An aircraft's outer wing plugs on at its root. The root rib there ties the panel's own spar to the sleeve that receives the joining tube.

From the trailing edge (s) and flat underside (h), in mm: sleeve 54 in diameter at 375, 37; spar 40 at 285, 27; a 12 mm locating dowel slides in at 135, 18; a connector of 46 x 26 is held at 222, 28. From below, an M6 x 16 screw at s = 375 must pin sleeve and joining tube, through walls of 1.8 and 2.5.

The skin's inside passes 152, 46; 232, 64; 311, 76; 385, 82; 450, 81; 505, 73; 545, 60, and the chord shrinks outboard.

At 2.5 g the spar's end pushes on the rib with 1.1 kN, which must reach the sleeve. The dowel adds 0.3 kN. The joint is opened for every transport. 40 a year.

The dowel slides in and out for years and the lock screw needs a thread, so wood is out. I cut the rib from 12 mm 7075 plate by laser, then ream the dowel's hole and tap the thread in a jig.

Sleeve and spar get holes 0.3 mm over size for adhesive. The spar's 1.1 kN and the dowel's 0.3 kN both reach the sleeve across a window 27 mm wide, in two rims 7 mm high. Where they act the same way, each rim takes 700 N x 13.5 mm on 98 mm³, or 96 MPa. Their moment about the window's middle, 1.1 kN x 41.5 mm + 0.3 kN x 191.5 mm = 103 N m, pulls one rim and pushes the other, 70 mm apart, with 1.47 kN on 84 mm², which adds 17.5 MPa. That makes 114 MPa, and the plate yields at over 400 MPa, so the window is affordable. Three more windows lighten the rest.

The lock screw is threaded in the 9.8 mm under the sleeve. Its 16 mm length then passes both tube walls.

The outline runs from s = 110 to 540. I draw it for a chord about 2 mm shorter than the one at the outboard face, so that the square-cut edge clears the tapering skin, and glue fills the rest.

The part in CadQuery (millimetres):

```python
"""Root rib."""

import math
import cadquery as cq

GLUE = 0.15
ROOT_CHORD, TIP_CHORD = 580, 380
OUTER_SPAN = 1936
CHORD_ANGLE, FLAT_FROM = 2.5, 0.12
UPPER_CURVE = [(0, 0), (0, 0.055), (0.13, 0.155), (0.45, 0.14), (0.75, 0.075), (1, 0)]
SPAR_AT = (375, 37)
SLEEVE_D = 54
OUTER_SPAR_AT = (285, 27)
OUTER_SPAR_D = 40
REAR_SPAR_AT = (135, 18)
DOWEL_D = 12
BOLT_RIB = 12
BOLT_RIB_S = (110, 540)
PLUG_AT, PLUG_SIZE = (222, 28), (46, 26)
LOCK_THREAD_D, LOCK_THREAD_DEPTH = 6, 14


def tan(a):
    return math.tan(math.radians(a))


def bezier(poles, t):
    poles = [cq.Vector(*p) for p in poles]
    while len(poles) > 2:
        poles = [a + (b - a) * t for a, b in zip(poles, poles[1:])]
    return poles[0] + (poles[1] - poles[0]) * t, (poles[1] - poles[0]).normalized()


def beside(poles, out, steps, end=1.0):
    """Points at a distance to the left of a Bezier curve."""
    return [p + cq.Vector(-d.y, d.x) * out for p, d in (bezier(poles, end * k / steps) for k in range(steps + 1))]


def chord_at(x):
    return ROOT_CHORD + (TIP_CHORD - ROOT_CHORD) * x / OUTER_SPAN


def level(p):
    """From the chord line's frame to (s, h)."""
    c, s = math.cos(math.radians(CHORD_ANGLE)), math.sin(math.radians(CHORD_ANGLE))
    return p.x * c - p.y * s, p.x * s + p.y * c


def upper_side(chord, out, steps, end=1.0):
    """The upper side of the wing from nose to tail."""
    return [level(p) for p in beside([(chord * (1 - u), chord * v) for u, v in UPPER_CURVE], out, steps, end)]


def lower_nose(chord):
    """The curved part of the lower side, from the flat to the nose."""
    flat = [(chord * u, -chord * u * tan(CHORD_ANGLE)) for u in (0.96, 1 - FLAT_FROM)]
    return [level(p) for p in beside([(chord, 0), (chord, -0.028 * chord), *flat], 0, 10)][::-1]


def foil_height(chord, s):
    top = upper_side(chord, 0, 100)
    a, b = next((a, b) for a, b in zip(top, top[1:]) if b[0] <= s <= a[0])
    return a[1] + (b[1] - a[1]) * (s - a[0]) / (b[0] - a[0])


def rib_body(chord, start, end):
    """What fits inside the skins, between two stations."""
    upper, lower = upper_side(chord, GLUE, 20, 0.97), lower_nose(chord)
    body = (
        cq.Workplane("XY")
        .spline(upper, parameters=[k / 20 for k in range(21)])
        .lineTo(0, 0)
        .lineTo(*lower[0])
        .spline(lower, parameters=[k / 10 for k in range(11)])
        .close()
        .extrude(BOLT_RIB / 2, both=True)
    )
    stations = cq.Workplane("XY").box(end - start, 200, 2 * BOLT_RIB).translate(((start + end) / 2, 0, 0))
    return body.intersect(stations)


def rib_window(chord, a, b, rim):
    """A lightening window that leaves a rim under the skins."""
    return (
        cq.Workplane("XY")
        .polyline([(a, rim), (b, rim), (b, foil_height(chord, b) - rim), (a, foil_height(chord, a) - rim)])
        .close()
        .extrude(BOLT_RIB, both=True)
        .edges("|Z")
        .fillet(7)
    )


def round_hole(at, d):
    return cq.Workplane("XY").moveTo(*at).circle(d / 2).extrude(BOLT_RIB, both=True)


chord = chord_at(3 * BOLT_RIB)
rib = rib_body(chord, *BOLT_RIB_S)

for at, d in [(SPAR_AT, SLEEVE_D), (OUTER_SPAR_AT, OUTER_SPAR_D)]:
    rib = rib.cut(round_hole(at, d + 2 * GLUE))

for a, b in [(151, 191), (313, 340), (410, 470), (477, 533)]:
    rib = rib.cut(rib_window(chord, a, b, 7))

plug_window = (
    cq.Workplane("XY")
    .box(PLUG_SIZE[0] + 2 * GLUE, PLUG_SIZE[1] + 2 * GLUE, 2 * BOLT_RIB)
    .edges("|Z")
    .fillet(6 + GLUE)
    .translate((*PLUG_AT, 0))
)
rib = rib.cut(plug_window)

# the lock thread runs from the lower edge into the spar hole
lock_thread = cq.Workplane("XZ", origin=(SPAR_AT[0], 0, 0)).circle(LOCK_THREAD_D / 2).extrude(-LOCK_THREAD_DEPTH)
rib = rib.cut(lock_thread).cut(round_hole(REAR_SPAR_AT, DOWEL_D))

result = rib
```
